- Role: foot of a short steel spout that leads a cable conduit into a robot's forearm.
- Datum: the spout's axis, on the forearm's pad face.
- Pad: machined aluminium, a slanted four-sided face with corners at (−36, −38), (48, −38), (36, 38) and (−48, 38) mm, the first and third well rounded. It can be tapped.
- Cable way in the pad: 46 mm across, on the axis.
- Spout: mild steel tube, 70 mm outside with a 2 mm wall and 116 mm long. It stands square on this part and stays joined to it for good.
- Load: the conduit swings with every elbow move; allow 50 N sideways at the tube's end.
- Splash and oil mist; painted surroundings.
- Quantity: 600 a year.

A tube that is joined for good points to welding, so the flange is the same mild steel, laser-cut from 6 mm plate and painted together with the tube afterwards.

The load is small: 50 N × 0.122 m = 6 Nm. The plate is thick so that it stays flat beside the weld.

Its middle is 78 mm across, which leaves a 4 mm ledge round the tube for the weld. The bore is 46 mm, like the cable way behind it, so the cables meet no step between the two. The tube is 66 mm inside, though, so toward it the bore's edge stands in by 10 mm all round, and left sharp from the laser that edge would chafe the cables. It is rounded to a radius of 1 mm before the tube is welded on.

The pad is longest along one diagonal, so two ears lie near it, at −35°. They carry M6 screws on an 88 mm circle. That puts the screw heads 4 mm outside the tube, clear of the weld. Each ear is 18 mm wide, with 5.7 mm of steel round its hole, and straight tangents join the ears to the middle.

The part in build123d (millimetres):

```python
"""Spout flange."""

from collections import namedtuple
from math import acos, asin, cos, radians, sin, tan
from build123d import *

Z = Vector(0, 0, 1)
Holes = namedtuple("Holes", "plane spots d depth tap sink ream through lead", defaults=(0, None, False, False, 0))
BoltCircle = namedtuple("BoltCircle", "count d thread first")


def at_spot(plane, spot, height=0):
    return Plane(plane.from_local_coords((*spot, height)), plane.x_dir, plane.z_dir)


def polar(r, angle):
    return (r * cos(radians(angle)), r * sin(radians(angle)))


def swung(corners, angle):
    """Corners or spots turned about the origin."""
    c, s = polar(1, angle)
    return [(u * c - v * s, u * s + v * c, *r) for u, v, *r in corners]


def ring_of(bolts):
    return [polar(bolts.d / 2, bolts.first + 360 * k / bolts.count) for k in range(bolts.count)]


PITCH = {3: 0.5, 4: 0.7, 5: 0.8, 6: 1, 8: 1.25, 10: 1.5, 12: 1.75, 16: 2, 20: 2.5}
CLEAR = {3: 3.4, 4: 4.5, 5: 5.5, 6: 6.6, 8: 9, 10: 11, 12: 13.5, 16: 17.5, 20: 22}  # ISO 273 medium
DRILL_POINT = 118
CABLE_WAY = 46
BORE_ROUNDING = 1  # toward the wider tube, so that the edge doesn't chafe the cables
SPOUT_FLANGE, SPOUT_FLANGE_D, SPOUT_EAR_D, SPOUT_BOLTS = 6, 78, 18, BoltCircle(2, 88, 6, -35)


def outline(corners):
    """A closed wire through corners (u, v), or (u, v, radius) where they are rounded."""
    points = [Vector(c[0], c[1]) for c in corners]
    ends, edges = [], []
    for k, (corner, p) in enumerate(zip(corners, points)):
        r = corner[2] if len(corner) > 2 else 0
        a, b = (points[k - 1] - p).normalized(), (points[(k + 1) % len(points)] - p).normalized()
        half = acos(max(-1, min(1, a.dot(b)))) / 2
        reach = r / tan(half)
        ends.append((p + a * reach, p + (a + b).normalized() * (r / sin(half) - r) if r else None, p + b * reach))
    for k, (start, middle, end) in enumerate(ends):
        following = ends[(k + 1) % len(ends)][0]
        if middle:
            edges.append(Edge.make_three_point_arc(start, middle, end))
        if (following - end).length > 1e-6:
            assert (following - end).dot(points[(k + 1) % len(ends)] - points[k]) > 0, f"the radius at {corners[k]} is too large"
            edges.append(Edge.make_line(end, following))
    return Wire(edges)


def inset(corners, by):
    """The outline with every side moved inward."""
    points = [Vector(c[0], c[1]) for c in corners]
    sense = 1 if sum(p.cross(q).Z for p, q in zip(points, points[1:] + points[:1])) > 0 else -1
    moved = []
    for k, (corner, p) in enumerate(zip(corners, points)):
        a, b = (p - points[k - 1]).normalized(), (points[(k + 1) % len(points)] - p).normalized()
        q = p + Z.cross(a + b) * (sense * by / (1 + a.dot(b)))
        r = corner[2] if len(corner) > 2 else 0
        moved.append((q.X, q.Y, r and max(r - by * (1 if a.cross(b).Z * sense > 0 else -1), 0.5)))
    return moved


def turned(profile, plane=Plane.XY, mode=Mode.ADD):
    """Revolves corners (radius, height) about the plane's normal."""
    section = Plane(plane.origin, plane.x_dir, -plane.y_dir) * Face(outline(profile))
    return revolve(section, Axis(plane.origin, plane.z_dir), mode=mode)


def disc(d, start, end, plane=Plane.XY, mode=Mode.ADD, bore=0):
    return turned([(bore / 2, start), (d / 2, start), (d / 2, end), (bore / 2, end)], plane, mode)


def slab(corners, start, end, plane=Plane.XY, mode=Mode.ADD, draft=0, edge=0):
    """Extrudes an outline from start to end; it narrows by the draft, and its far edge is rounded."""
    foot = plane.offset(start) * outline(corners)
    if draft:
        solid = Solid.make_loft([foot, plane.offset(end) * outline(inset(corners, abs(end - start) * tan(radians(draft))))], True)
    else:
        solid = Solid.extrude(Face(foot), plane.z_dir * (end - start))
    if edge:
        solid = solid.fillet(edge, solid.edges().group_by(Axis(plane.origin, plane.z_dir * (end - start)))[-1])
    add(solid, mode=mode)


def drill_size(holes):
    """The drill before tap or reamer."""
    if holes.tap:
        return holes.d - PITCH[holes.d]
    return round(holes.d) - 0.25 if holes.ream else holes.d


def drill(*patterns):
    """Cuts hole patterns: counterbore, thread or reamed length, and the drill's own depth and point."""
    tools = []
    for h in patterns:
        r, core = h.d / 2, drill_size(h) / 2
        top = h.lead + 0.5
        profile = [(0, top), (h.sink[0] / 2, top), (h.sink[0] / 2, -h.sink[1]), (r, -h.sink[1])] if h.sink else [(0, top), (r, top)]
        if h.through:
            profile += [(r, -h.depth - 1), (0, -h.depth - 1)]
        else:
            full, end = h.tap or h.depth, h.depth + h.ream
            profile += [(r, -full), (core, -full)] * (core < r) + [(core, -end), (0, -end - core / tan(radians(DRILL_POINT / 2)))]
        tool = Solid.revolve(Plane.XZ * Face(outline(profile)), 360, Axis.Z)
        tools += [at_spot(h.plane, spot).location * tool for spot in h.spots]
    add(tools, mode=Mode.SUBTRACT)


SPOUT_HOLES = Holes(Plane.XY.offset(SPOUT_FLANGE), ring_of(SPOUT_BOLTS), CLEAR[SPOUT_BOLTS.thread], SPOUT_FLANGE, through=True)

with BuildPart() as flange:
    waist, ear, reach = SPOUT_FLANGE_D / 2, SPOUT_EAR_D / 2, SPOUT_BOLTS.d / 2
    slope = asin((waist - ear) / reach)
    half = [(waist / sin(slope), 0, ear), (0, waist / cos(slope), waist)]
    slab(swung(half + swung(half, 180), SPOUT_BOLTS.first), 0, SPOUT_FLANGE)
    disc(CABLE_WAY, 0, SPOUT_FLANGE, mode=Mode.SUBTRACT)
    fillet(flange.edges().group_by(Axis.Z)[-1].sort_by_distance((0, 0, SPOUT_FLANGE))[0], BORE_ROUNDING)
    drill(SPOUT_HOLES)

result = flange.part
```
